A folding propeller's two blades turn on pivots between a hub below and this part above, which ties the pivots' upper ends together.

- From the rotor's axis, the pivots lie at x = ±26 mm. Each ends in a 12 mm bush with a 17 mm friction washer around it.
- An M5 x 18 bolt comes from above through each pivot, crosses 9 mm of bush and threads into the hub. The hub is 7 mm thick with a solid face under it, and at least 6 mm of thread must engage.
- Four hub screws with 5.5 mm heads stand at (±8.8, ±8.8), lower down. A key must reach them with the blades fitted.
- Each blade pulls outward with 2.2 kN at 6,200 rpm; hub and plate share it about equally.
- Outdoors, in spray mist.
- 18,000 a year.

At 18,000 a year a flat tie with two holes belongs in a press, so it is stamped from 6061-T6 in one compound die, then tumbled and anodised.

The bolts fix the thickness. Of 18 mm, 9 mm lies in the bush. The rest must give at least 6 mm of thread but less than the hub's 7 mm, which leaves 2 to 3 mm for the plate. I take 2.5 mm.

The ends are 17 mm wide to cover the friction washers, with 5.2 mm holes 52 mm apart. Between them the plate narrows to 12 mm. Its edge is then 6 mm from the centreline, just inside the screw heads, which begin at 6.1 mm, so a key reaches them from above.

A slot 26 mm long and 4 mm wide runs along the waist. The weakest section is there: (12 - 4) x 2.5 = 20 mm². Half of one blade's pull, 1.1 kN, gives 55 MPa, well below the alloy's yield.

The part in OpenSCAD (millimetres):

```openscad
// Clamp plate.

$fn = 96;

BLADE_PIVOT = 26;
PROP_BAR = 17;
TOP_PLATE_T = 2.5;
BLADE_HOLE = 5.2;
eps = 0.01;

function reversed(points) = [for (i = [len(points) - 1 : -1 : 0]) points[i]];

function both_sides(half) =
    concat(half, [for (p = reversed(half)) [-p[0], p[1], p[2]]]);

function all_round(quarter) =
    both_sides(concat([for (p = reversed(quarter)) [p[0], -p[1], p[2]]], quarter));

function unit(v) = v / norm(v);

// The arc that rounds one corner (u, v, radius) between its neighbours.
function corner(before, here, after) =
    let (
        at = [here[0], here[1]],
        r = here[2],
        back = unit([before[0], before[1]] - at),
        on = unit([after[0], after[1]] - at),
        half = acos(back * on) / 2,
        centre = at + unit(back + on) * r / sin(half),
        first = at + back * r / tan(half) - centre,
        start = atan2(first[1], first[0]),
        turn = -sign(cross(back, on)) * (180 - 2 * half),
        steps = ceil(abs(turn) * $fn / 360)
    )
    [for (i = [0 : steps])
        let (a = start + turn * i / steps)
        centre + r * [cos(a), sin(a)]];

// An outline through corners (u, v, radius).
module outline(points) {
    n = len(points);
    polygon([
        for (i = [0 : n - 1])
            each corner(points[(i + n - 1) % n], points[i], points[(i + 1) % n])
    ]);
}

module slot(length, width) {
    hull()
        for (x = [-length / 2, length / 2])
            translate([x, 0])
                circle(d = width);
}

TOP_PLATE = all_round([
    [12, 6, 8],
    [18, PROP_BAR / 2, 8],
    [BLADE_PIVOT + PROP_BAR / 2, PROP_BAR / 2, 8]
][0] == undef ? [] : [
    [BLADE_PIVOT + PROP_BAR / 2, PROP_BAR / 2, 8],
    [18, PROP_BAR / 2, 8],
    [12, 6, 8]
]);
TOP_PLATE_SLOT = [22, 4];

linear_extrude(height = TOP_PLATE_T)
    difference() {
        outline(TOP_PLATE);
        slot(TOP_PLATE_SLOT[0], TOP_PLATE_SLOT[1]);
        for (x = [-BLADE_PIVOT, BLADE_PIVOT])
            translate([x, 0])
                circle(d = BLADE_HOLE);
    }
```
